A robot vacuum's drive wheel turns on this axle, and 1,000,000 are needed a year. From the hub's outer face, a plastic hub is moulded round it from 2.1 to 9 mm, a bronze bush of 6 mm bore carries it from 10.7 to 16.7 mm, a gear with a 4.5 mm square bore sits from 17.4 to 25.5 mm and must be kept on, and a second bush of 3 mm bore starts at 27.3 mm and ends at 31.3 mm. On each bush's face toward the gear lies a loose steel shim, 0.5 mm thick, which takes the wheel's side thrust. With the hub already on, the axle is pushed through the 6 mm bush from the hub's side. The wheel carries 17 N at 10.25 mm, and a blocked wheel brings 0.79 N m from gear to hub.

The axle must pass through the 6 mm bush, so, the clip's groove aside, every section beyond the hub is smaller than the one before. That also suits heading from wire, which forms the steps and the square in a few blows and wastes little steel at a million a year.

The square is 4.5 mm across its flats. Corners of 0.6 mm radius bring it to 5.87 mm over the corners, under the bush's bore. At 0.79 N m it sees about 42 MPa in torsion.

16MnCr5 is case-hardened for wear in the bushes, and the journals are ground to 5.95 and 2.95 mm for 0.05 mm of play. The hub's end is 6.2 mm across and knurled to grip the plastic. An E-clip in a 2.3 mm groove keeps the gear on. The groove lies beyond the square, so the drive torque does not pass through it.

The part in FreeCAD (millimetres):

```python
"""Axle."""

import FreeCAD as App
import Part
from FreeCAD import Vector

HUB_BOSS_TOP = 9
AXLE_Z = (2.1, 31.1)
AXLE_HUB_D = 6.2  # knurled
AXLE_GEAR_D = 5.9  # just over the square's corners
AXLE_SQUARE = (4.5, 0.6)  # across its flats, and the radius of its corners
JOURNAL_PLAY = 0.05
AXLE_BUSH = (6, 10, 6)  # bore, outside, length
COVER_BUSH = (3, 6, 4)
AXLE_BUSH_Z = 10.7
AXLE_BUSH_TOP = AXLE_BUSH_Z + AXLE_BUSH[2]
SHIM = (6, 12, 0.5)  # DIN 988
SHIM_PLAY = 0.1  # on each face
OUTPUT_HUB_Z = AXLE_BUSH_TOP + SHIM[2] + 2 * SHIM_PLAY  # the output gear's hub reaches down to the shim, and stands on the square's shoulder
E_CLIP = (2.3, 6, 0.6)  # DIN 6799: groove, outside, thickness
E_CLIP_Z = 25.9

AXLE_JOURNALS = [AXLE_BUSH[0] - JOURNAL_PLAY, COVER_BUSH[0] - JOURNAL_PLAY]
GROOVE_Z = (E_CLIP_Z, E_CLIP_Z + E_CLIP[2] + 0.05)


def axle_profile():
    """Half section (r, z)."""
    hub, gear, (big, small) = AXLE_HUB_D / 2, AXLE_GEAR_D / 2, (d / 2 for d in AXLE_JOURNALS)
    start, end = AXLE_Z
    neck = [(E_CLIP[0] / 2, GROOVE_Z[0]), (E_CLIP[0] / 2, GROOVE_Z[1]), (small, GROOVE_Z[1])]
    return [(0, start), (hub - 0.3, start), (hub, start + 0.5), (hub, HUB_BOSS_TOP - 0.3), (big, HUB_BOSS_TOP - 0.1), (big, OUTPUT_HUB_Z - 0.1),
            (gear, OUTPUT_HUB_Z), (gear, GROOVE_Z[0] - 0.7), (AXLE_SQUARE[0] / 2 - 0.1, GROOVE_Z[0]), *neck, (small, end - 0.4), (small - 0.3, end), (0, end)]


def drive_square(height):
    """The axle's square."""
    side, corner = AXLE_SQUARE
    square = Part.makeBox(side, side, height, Vector(-side / 2, -side / 2, OUTPUT_HUB_Z))
    return square.makeFillet(corner, [e for e in square.Edges if e.BoundBox.ZLength > height / 2])


def make_axle():
    points = [Vector(r, 0, z) for r, z in axle_profile()]
    profile = Part.Face(Part.makePolygon(points + points[:1]))
    axle = profile.revolve(Vector(0, 0, 0), Vector(0, 0, 1), 360)
    # the square that the output gear drives
    height = GROOVE_Z[0] - OUTPUT_HUB_Z
    around = Part.makeCylinder(AXLE_GEAR_D, height, Vector(0, 0, OUTPUT_HUB_Z))
    return axle.cut(around.cut(drive_square(height)))


result = make_axle()
Part.show(result)
```
